The upper end of a pipetting head carries the motor that drives its pistons, and links the head to the arm. From the middle of the head, four 10 mm posts with M5 threads in their ends come up at x = ±82, y = ±36. The motor stands on top with a NEMA 23 flange: 38.1 mm pilot, M4 threads at ±23.57. A yoke straddles it, with feet on the same top face at x = ±30 to ±42, M4 threads at (±36, ±16) and 4 mm dowels at (±36, 0). An M5 × 0.5 sensor looks down at (72, 0). As the head is changed, it passes a fixed cylinder that fills x = 28 to 56 from y = 44.8 backward. The motor pushes down with 500 N, 1000 N at its peak, and 150 heads are built a year.

When the motor pushes the pistons down, it pulls this plate up between the posts. At 1000 N each pair of posts takes 500 N, 58 mm from the motor's screws, so the bending moment is 29 N·m. The weakest section is across the motor's bore, where 50 mm of width remain: 6 × 29,000 / (50 × 9.5²) = 39 MPa, far below the yield of 6061.

So a milled plate of 184 × 88 × 9.5 mm will do, black anodised. The posts stand in bored seats 4 mm deep, which keep them parallel, and M5 screws from above clamp them. The motor's pilot is bored in the same set-up, so the screw runs true to the posts. Motor and yoke are both screwed on from below, and two dowels pressed into the plate place the yoke.

Without relief, the rear edge would pass the cylinder with only 0.8 mm to spare. A shallow notch makes it 4 mm.

The model, in build123d:

```python
"""Head top plate. x and y run from the middle of the head, z from the bench that the machine stands on: the underside lies at z = 548."""

from typing import NamedTuple
from build123d import *

X, Y, Z = Vector(1, 0, 0), Vector(0, 1, 0), Vector(0, 0, 1)
CUT = Mode.SUBTRACT
BASED = (Align.CENTER, Align.CENTER, Align.MIN)
PITCH = {2: 0.4, 2.5: 0.45, 3: 0.5, 4: 0.7, 5: 0.8, 6: 1, 8: 1.25, 10: 1.5}  # metric coarse threads
CLEAR = {2.5: 2.9, 3: 3.4, 4: 4.5, 5: 5.5, 6: 6.6, 8: 9}  # ISO 273 medium
SINK = {3: 6.5, 4: 8, 5: 10, 6: 11}  # counterbores for cap screws
CAP = "ISO4762"
BUTTON = "ISO7380"
FLAT = "ISO10642"


class Screws(NamedTuple):
    """A screwed joint: the points under the heads, the way the screws go in, the thickness that they clamp, and how deep the heads are sunk."""
    kind: str
    m: float
    length: float
    at: list
    way: Vector
    grip: float
    sunk: float = 0

    def only(self, test):
        return self._replace(at=[p for p in self.at if test(*p)])

    def seen_from(self, place):
        """The same joint in the coordinates of a piece that stands at place."""
        back = place.inverse()
        return self._replace(at=[tuple((back * Pos(*p)).position) for p in self.at], way=(back * Pos(self.way)).position - back.position)


class Pins(NamedTuple):
    """Dowels across a joint: their points on its face, and the way from the piece that they are pressed into to the one that slips on."""
    at: list
    way: Vector

    only, seen_from = Screws.only, Screws.seen_from


def grid(xs, ys, zs):
    many = lambda v: v if isinstance(v, (list, tuple, range)) else [v]
    return [(x, y, z) for x in many(xs) for y in many(ys) for z in many(zs)]


def pair(middle, half):
    return (middle - half, middle + half)


def facing(at, way, x=None):
    """The place at a point with its z along way."""
    return Plane(Vector(at), x_dir=x or (Y if abs(way.X) > 0.9 else X), z_dir=way).location


class Motor(NamedTuple):
    """A stepper with a NEMA flange; back is the length of its encoder, driver or brake."""
    side: float
    long: float
    back: float
    pitch: float
    m: float
    deep: float
    pilot: float
    d: float
    shaft: float
    key: float = 0

    @property
    def holes(self):
        return grid(pair(0, self.pitch / 2), pair(0, self.pitch / 2), 0)

    def screws(self, place, plate, length, sunk=0):
        """Through a plate of that thickness into the flange of the motor at place."""
        return Screws(CAP, self.m, length, [tuple((place * Pos(x, y, plate - sunk)).position) for x, y, _ in self.holes], -Plane(place).z_dir, plate - sunk, sunk)


NEMA_23 = Motor(56.4, 56, 24, 47.14, 4, 8, 38.1, 8, 25)
NEMA_23_SCREW = NEMA_23._replace(back=10, shaft=0)
PLATE_10 = 9.53
LEAD_IN = 0.4  # on reamed and bored seats
SENSOR_GAP, SENSOR_PITCH = 0.8, 0.5  # from a home sensor's face to its flag; set in its thread, M5 x 0.5
PIN_D, PIN_LENGTH, PIN_FIT = 4, 12, 0.02  # ISO 2338; one hole is so much tight, the other so much free
FLANGE_ZS = (415, 434)
PISTON_PLATE_ZS = (470, 482)
HEAD_POSTS = grid(pair(0, 82), pair(0, 36), FLANGE_ZS[1])
POST_D = 10
POST_SEAT = 4
HEAD_TOP_Z = 548
HEAD_TOP = HEAD_TOP_Z + PLATE_10
YOKE_XS = (30, 42)
PLUNGER_FLAG = Screws(BUTTON, 4, 6, [(72, 0, PISTON_PLATE_ZS[1] + 50)], -Z, 0)  # on a standoff; its head comes up to the home sensor
PLUNGER_SENSOR = (*PLUNGER_FLAG.at[0][:2], PLUNGER_FLAG.at[0][2] + 2.2 + SENSOR_GAP)
PLUNGER_MOTOR = facing((0, 0, HEAD_TOP), -Z)
POST_TOP_SCREWS = Screws(CAP, 5, 16, [(x, y, HEAD_TOP) for x, y, _ in HEAD_POSTS], -Z, PLATE_10 - POST_SEAT)
PLUNGER_MOTOR_SCREWS = NEMA_23_SCREW.screws(PLUNGER_MOTOR, PLATE_10, 16)
YOKE_SCREWS = Screws(CAP, 4, 20, grid(pair(0, sum(YOKE_XS) / 2), pair(0, 16), HEAD_TOP_Z), Z, PLATE_10)
YOKE_PINS = Pins(grid(pair(0, sum(YOKE_XS) / 2), 0, HEAD_TOP), Z)
HANGER_Y = 54
LIFT_AT = (42, HANGER_Y + PLATE_10 / 2)
LIFT_SIDE = 28
HOLES = []  # a table of the holes, filled as they are cut; nothing below reads it


def slab(xs, ys, zs, mode=Mode.ADD, r=0, about=Axis.Z):
    """A block between the given faces, its edges along one axis rounded to r."""
    low, high = zip(*(sorted(v) for v in (xs, ys, zs)))
    block = Solid.make_box(*(b - a for a, b in zip(low, high)), Plane(low))
    add(block.fillet(r, block.edges().filter_by(about)) if r else block, mode=mode)


def rods(points, way, d, length, mode=Mode.ADD):
    with Locations(*[facing(p, way) for p in points]):
        Cylinder(d / 2, length, align=BASED, mode=mode)


def drilled(points, way, d, depth, kind="drill", countersink=0, **more):
    HOLES.extend(dict(kind=kind, at=tuple(Vector(p)), way=tuple(way), d=d, depth=depth, countersink=countersink, **more) for p in points)
    rods(points, way, d, depth, CUT)
    if countersink and points:
        with Locations(*[facing(p, way) for p in points]):
            Cone(countersink / 2, d / 2 - 0.1, (countersink - d) / 2 + 0.1, align=BASED, mode=CUT)


def reamed(points, way, d, depth, lead_in=LEAD_IN):
    drilled(points, way, d, depth, "ream", lead_in and d + 2 * lead_in)


def bored(points, way, d, depth):
    drilled(points, way, d, depth, "bore", d + 2 * LEAD_IN)


def threaded(points, way, m, depth, through=False, pitch=None):
    """Tapped holes; a blind one is drilled two pitches past its thread."""
    pitch = pitch or PITCH[m]
    drilled(points, way, m, depth, "tap", pitch=pitch, through=through)
    if not through:
        rods(points, way, round(m - pitch, 1), depth + 2 * pitch, CUT)


def sensor_seat(at, way, wall):
    threaded([at], way, 5, wall, True, SENSOR_PITCH)


def pinned(pins, tight, through=0):
    """Reamed holes for dowels, on the side that holds them or on the side that slips on; a blind one is drilled past the reamer."""
    way, depth = -pins.way if tight else pins.way, through or PIN_LENGTH / 2 + 1
    reamed(pins.at, way, PIN_D + (-PIN_FIT if tight else PIN_FIT), depth)
    if not through:
        rods(pins.at, way, PIN_D - 0.2, depth + 0.5, CUT)


def clearance(*joints):
    """The holes that a joint's screws pass through, with their counterbores or countersinks."""
    for s in joints:
        mouths = [Vector(p) - s.way * s.sunk for p in s.at]
        drilled(mouths, s.way, CLEAR[s.m], s.grip + s.sunk, countersink=2.24 * s.m * (s.kind == FLAT))
        if s.sunk:
            drilled(mouths, s.way, SINK[s.m], s.sunk, "counterbore")


def back(corners):
    return list(corners)[::-1]


with BuildPart() as part:
    slab(pair(0, 92), pair(0, 44), (HEAD_TOP_Z, HEAD_TOP), r=6)
    slab(pair(LIFT_AT[0], LIFT_SIDE / 2 + 10), pair(LIFT_AT[1], LIFT_SIDE / 2 + 4), (HEAD_TOP_Z, HEAD_TOP), CUT, 7)  # the gripper's cylinder passes here as the head is changed
    bored([PLUNGER_MOTOR.position], -Z, NEMA_23_SCREW.pilot + 0.1, PLATE_10)
    bored([(x, y, HEAD_TOP_Z) for x, y, _ in HEAD_POSTS], Z, POST_D + PIN_FIT, POST_SEAT)
    clearance(POST_TOP_SCREWS, PLUNGER_MOTOR_SCREWS, YOKE_SCREWS)
    pinned(YOKE_PINS, True, PLATE_10)
    sensor_seat((*PLUNGER_SENSOR[:2], HEAD_TOP), -Z, PLATE_10)

result = part.part
```
